Inside the foot of a robot's hollow column hangs an electrical socket, face down, so that its plug can be pushed in from below. Design the support that holds it.

Datum: the column's axis and its lower end. The column's bore is 146 mm from 7 mm upward, and its wall is 8.5 mm thick. It may be drilled, but nothing may stand out of it, because it slides through a close opening. The socket's body is 12 × 44 mm, centred at x 32, y 32.25, with the long side along y. Its two ears rest on top of the support at 15 mm height, with M3 holes at x 32, y 6 and y 58.5. Above that, 140 mm is free.

Allow 100 N of push as the plug goes in. The support must come out downward with its socket. We build 300 a year.

The socket sits to one side of the axis, so the support is only a sector of the bore: everything beyond x 12 and y 0, with 3 mm corner radii. Its curved edge has a radius of 72.98 mm and lies against the wall, which positions it.

It is milled from 6061 and tumbled. The thickness is 8 mm, which fills the height from the start of the bore at 7 mm to the ears at 15 mm, and gives room for threads in the edge.

Two M3 threads, 8.5 mm deep, enter the curved edge at 22° and 68°. Countersunk screws through the column's wall go into them and stay flush outside. The 100 N push acts 22 mm inside the line of these screws and tips the support about its upper edge, 4 mm above them. That pulls each with 100 × 22 / 4 / 2 = 275 N, little for an M3. The window is 13 × 45 mm, half a millimetre clear of the socket all round. Two M3 threads through the plate take its ears. The edge threads are made in a jig, since a drill wanders on a curved face.

The part in build123d (millimetres):

```python
"""Socket shelf. It holds the column's socket, face down; the plug goes in from below. Here z = 0 is the shelf's underside, 7 mm above the column's lower end."""

from math import cos, radians, sin
from build123d import *

PITCH = {1.6: 0.35, 2: 0.4, 2.5: 0.45, 3: 0.5, 4: 0.7, 5: 0.8, 6: 1, 8: 1.25}
FREE = 0.02


def grid(xs, ys):
    return [(x, y) for x in xs for y in ys]


def moved(points, dx=0, dy=0, angle=0):
    c, s = cos(radians(angle)), sin(radians(angle))
    return [(dx + x * c - y * s, dy + x * s + y * c) for x, y in points]


LOOP_LINES = [(14, 4), (19.5, 3), (29.5, 4), (35, 3.5), (45, 4), (50.5, 3.5)]  # the lines that run to the plug: y, diameter
LOOP_X = 34
LOOP_Y = (LOOP_LINES[0][0] + LOOP_LINES[-1][0]) / 2
COMB_W = 10
CARRIAGE_COMB_SCREWS = grid([LOOP_X - COMB_W / 2], (6, 2 * LOOP_Y - 6))
SOCKET_X = 32
SOCKET_SIZE = (12, 44, 22)
SOCKET_SCREWS = [(SOCKET_X, y) for _, y in CARRIAGE_COMB_SCREWS]
SHELF_T = 8
SHELF_X = 12
SHELF_ANGLES = (22, 68)
TUBE_BORE = 146
DOWN = (Align.CENTER, Align.CENTER, Align.MAX)


def at(way, level, points):
    """Places on the face at that level which looks that way, each with its z out of the face."""
    k = "xyz".index(way[1])
    normal = [float(way[0] + "1") * (i == k) for i in range(3)]
    return [Plane(origin=(*p[:k], level, *p[k:]), z_dir=normal).location for p in points]


def around(radius, spots):
    """Places on a cylinder, from angles and heights, each with its z outward."""
    return [Rot(0, 0, angle) * Pos(radius, 0, z) * Rot(0, 90, 0) for angle, z in spots]


def drilled(places, d, depth):
    with Locations(*places):
        Cylinder(d / 2, depth, align=DOWN, mode=Mode.SUBTRACT)


def tapped(places, d, depth, through=False):
    drilled(places, d, depth)
    if not through:
        drilled(places, d - PITCH[d], depth + 2 * PITCH[d])


def connector_window(turn=0):
    with BuildSketch() as window:
        with Locations(Location(moved([(SOCKET_X, LOOP_Y)], angle=turn)[0], turn)):
            RectangleRounded(SOCKET_SIZE[0] + 1, SOCKET_SIZE[1] + 1, 3.5)
    return window.sketch


radius = TUBE_BORE / 2 - FREE
with BuildPart() as shelf:
    with BuildSketch() as plan:
        Circle(radius)
        with Locations((SHELF_X, 0)):
            Rectangle(radius, radius, align=(Align.MIN, Align.MIN), mode=Mode.INTERSECT)
        fillet(plan.vertices(), 3)
    extrude(amount=SHELF_T)
    extrude(connector_window(), SHELF_T, mode=Mode.SUBTRACT)
    tapped(at("+z", SHELF_T, SOCKET_SCREWS), 3, SHELF_T, through=True)
    tapped(around(radius, [(angle, SHELF_T / 2) for angle in SHELF_ANGLES]), 3, 8.5)

result = shelf.part
```
